Design the lever that ends the swing of a robot's turning column by striking a fixed post.

Datum: the column's seat at the first of two Ø11 screw holes. x runs outward, heights are from the seat.
- The second hole is at x = 20. M10 screws come from below and stand 12 mm out of the seat.
- At the rim the lever passes down between two cast horns, 19.5 mm apart. They reach from 5 to 24 mm below the seat, and out to x = 73.
- The Ø20 post's axis crosses the lever's middle plane at x = 70. Its path slants about 25° from square, so it bears near x = 59 on one side and near x = 77 on the other. Its top is 28 mm below the seat; the housing it stands on is 76 mm below.
- A cast boss hangs 32 mm above the first hole. Behind it the casting's underside slopes down, to 28 mm above the seat at x = -12.
- The post strikes either side with up to 28 kN before it bends. The lever must outlast it, and its screws must not take the blow.

Needed: 1,000 a year.

All the lever's shape lies in one upright plane, so it is laser cut from 19.05 mm plate. Rolled plate can come out up to 1 mm thicker than ordered and would not enter the gap, so 20 mm plate is ground to 19.05 ± 0.1 mm before cutting. That thickness fits the 19.5 mm gap with about 0.2 mm each side: a blow closes the gap, and the horns take the force instead of the screws.

The finger is 18 mm wide and ends 48 mm below the seat. It overlaps the post by 20 mm and stays 28 mm above the housing. The blow's centre is 14 mm below the horns, so the bending stress is 28,000 × 14 / (18 × 19.05² / 6) = 360 MPa. From one side the post bears on the finger's inner edge, 9 mm off its middle, and twists it too: 28,000 × 9 / (0.21 × 18² × 19.05) = 194 MPa of shear. Together that is √(360² + 3 × 194²), about 490 MPa. Mild steel would yield; quenched and tempered 42CrMo4 stands about 750 MPa.

The body is 28 mm high at the seat, 4 mm under the boss. Its upper inner corner has a radius of 12 mm, which leaves 3.6 mm to the sloping casting. With a 3 mm radius it would clear by only 1 mm, and a raw casting can stray by more than that. Two M10 threads, 16 mm deep, go into its lower edge. The plate is bought already tempered, and is tumbled and blackened after cutting.

The part in build123d (millimetres):

```python
"""Stop lever, drawn lying flat: x runs outward from the first hole, y is the height from the seat, and z runs through the plate from one face."""

from build123d import *

WAYS = {"+X": ((0, 1, 0), (1, 0, 0)), "-X": ((0, -1, 0), (-1, 0, 0)), "+Y": ((1, 0, 0), (0, 1, 0)),
        "-Y": ((1, 0, 0), (0, -1, 0)), "+Z": ((1, 0, 0), (0, 0, 1)), "-Z": ((1, 0, 0), (0, 0, -1))}
HERE = Location()


def facing(way, x=0, y=0, z=0):
    """A seat: a frame on a face, its z pointing out of the metal."""
    return Location(Plane((x, y, z), *WAYS[way]))


def on(seat, points):
    return [seat * Pos(x, y) for x, y in points]


PITCH = {3: 0.5, 4: 0.7, 5: 0.8, 6: 1, 8: 1.25, 10: 1.5, 12: 1.75, 30: 1.5}
TAP_DRILL = {3: 2.5, 4: 3.3, 5: 4.2, 6: 5, 8: 6.8, 10: 8.5, 12: 10.2, 30: 28.5}
THICK_PLATE = 19.05
LEVER_REACH = 79
LEVER_H = 28
LEVER_DROP = 48
LEVER_SCREWS = [(0, 0), (20, 0)]


def outline(points):
    """A face through (x, y), or (x, y, radius) where the corner is rounded."""
    face = Face(Wire.make_polygon([(p[0], p[1]) for p in points]))
    for x, y, radius in (p for p in points if len(p) == 3):
        face = face.fillet_2d(radius, [face.vertices().sort_by_distance((x, y, 0))[0]])
    return face if face.normal_at().Z > 0 else -face


def pad(face, seat, height, mode=Mode.ADD, taper=0):
    extrude(seat * face, amount=height, taper=taper, mode=mode)


def sunk(profile, seats):
    tool = Solid.revolve(Plane.XZ * outline(profile), 360, Axis.Z)
    add([seat * tool for seat in seats], mode=Mode.SUBTRACT)


def drill_depth(m, depth):
    return depth + 2 * PITCH[m]


def tapped(*sets):
    """Blind threads (seats, size, depth), with the tap drill's run-out and point."""
    for seats, m, depth in sets:
        core, deep = TAP_DRILL[m] / 2, drill_depth(m, depth)
        sunk([(0, 0), (m / 2, 0), (m / 2, -depth), (core, -depth), (core, -deep), (0, -deep - 0.6 * core)], seats)


def lever_outline():
    return outline([(-12, 0), (30, 0), (37, 8, 6), (LEVER_REACH - 18, 6, 10), (LEVER_REACH - 18, -LEVER_DROP, 3),
                    (LEVER_REACH, -LEVER_DROP, 3), (LEVER_REACH, 20, 20), (24, LEVER_H, 30), (-12, LEVER_H, 12)])  # the last corner clears the sloping casting


LEVER_THREAD = on(facing("-Y", z=THICK_PLATE / 2), LEVER_SCREWS), 10, 16

with BuildPart() as part:
    pad(lever_outline(), HERE, THICK_PLATE)
    tapped(LEVER_THREAD)

result = part.part
```
